- Stiffens a hanging post at the tail of a small delivery vehicle. The post holds one end of the rod that keeps the rear axle from moving sideways.
- The post is steel tube, 40 x 40 with 4 mm walls. Its foot is 216 mm below the underside of a level cross member, 40 mm wide, which runs inboard from the post's head in the same plane.
- The rod pushes or pulls along the cross member with up to 5.8 kN, 42 mm below the post's foot and 80 mm ahead of the post's middle, toward the vehicle's nose.
- A 10 mm lug is welded under the foot; leave its weld free.
- Salt slush, -20 °C.
- Ten a year.

Unbraced, the post bends at its head with 5.8 kN x 258 mm = 1,500 N m. On its 5,800 mm³, with rounded corners, that is 258 MPa, past the yield of mild steel. So I run a diagonal from low on the post to the cross member.

At 45° it meets the post 30 mm above its foot. Taking the joints as pins, it carries 5.8 x 258 / 186 x 1.41 = 11.4 kN. S235 tube of 30 x 30 x 2 has about 217 mm², so that is 52 MPa. Stiff welded corners add bending. The rod's place ahead of the post also twists the post with 5.8 kN x 80 mm = 464 N m, and part of that bends the brace sideways. I estimate 140 MPa in all, to be tested with the load at the rod's true place.

The tube is sawn, 263 mm along its centre line, with a 45° mitre at each end: one face stands against the post, the other lies under the cross member. The lower face ends 9 mm above the post's foot, clear of the lug's weld. At 30 mm the brace is narrower than both neighbours, which leaves a ledge for fillet welds. A 4 mm vent in the underside lets out hot air during welding. It sits halfway up the slope, so salt water that got in could not drain from the lower half: after painting, cavity wax goes in through the vent and a plug shuts it.

The model, in CadQuery:

```python
"""Stabiliser brace. From the post's foot to the cross member. z runs up the tube's centre line; the origin is on the post's face, 30 above its foot. A kerb's blow of 6 kN on one rear wheel puts 5.8 kN into the stabiliser rod, 95 MPa into the post and 140 into the brace."""

from math import radians, sin, tan
import cadquery as cq

TUBE = 40
RAIL_H = 60
TUBE_WALL = 2
BRACE = 30
BRACE_ANGLE = 45
LOW_Z = 150
RAIL_Z = 503
LOW_TOP = LOW_Z + TUBE / 2
RAIL_UNDER = RAIL_Z - RAIL_H / 2
BAY_YS = (410, 1000)
PLATE = 10
LUG_L = 60
SADDLE_T = 12
AXLE_STUD_SEAT = 32
SWING_PIVOT = (0, BAY_YS[1] + TUBE / 2 + LUG_L, LOW_TOP - AXLE_STUD_SEAT)
SADDLE_Z = SWING_PIVOT[2] + PLATE / 2 + TUBE + SADDLE_T
STABILISER_Z = SADDLE_Z - SADDLE_T + AXLE_STUD_SEAT
STABILISER_POST_Z = STABILISER_Z + AXLE_STUD_SEAT + PLATE


def both(size):
    return (-size, size)


def rounded_bar(width, height, radius, start, end):
    return (
        cq.Workplane("XY", origin=(0, 0, start))
        .rect(width, height)
        .extrude(end - start)
        .edges("|Z")
        .fillet(radius)
    )


def box_tube(width, height, wall, end, start=0):
    """A length of box section along z."""
    outside = rounded_bar(width, height, 1.5 * wall, start, end)
    return outside.cut(rounded_bar(width - 2 * wall, height - 2 * wall, wall / 2, start, end))


VENT = 4


def vent(z):
    return cq.Workplane("YZ", origin=(0, 0, z)).circle(VENT / 2).extrude(TUBE)


BRACE_Z = STABILISER_POST_Z + BRACE
STABILISER_BRACE = ((RAIL_UNDER - BRACE_Z) / sin(radians(BRACE_ANGLE)), -BRACE_ANGLE, 90 - BRACE_ANGLE)


def brace(length, foot, head):
    """A mitred tube; its x points down."""
    cut = lambda z, mitre: [(x, z + x * tan(radians(mitre))) for x in both(BRACE)]
    mitred = (
        cq.Workplane("XZ")
        .polyline([*cut(0, foot), *reversed(cut(length, head))])
        .close()
        .extrude(BRACE, both=True)
    )
    return (
        box_tube(BRACE, BRACE, TUBE_WALL, length + BRACE, -BRACE)
        .intersect(mitred)
        .cut(vent(length / 2))
    )


result = brace(*STABILISER_BRACE)
```
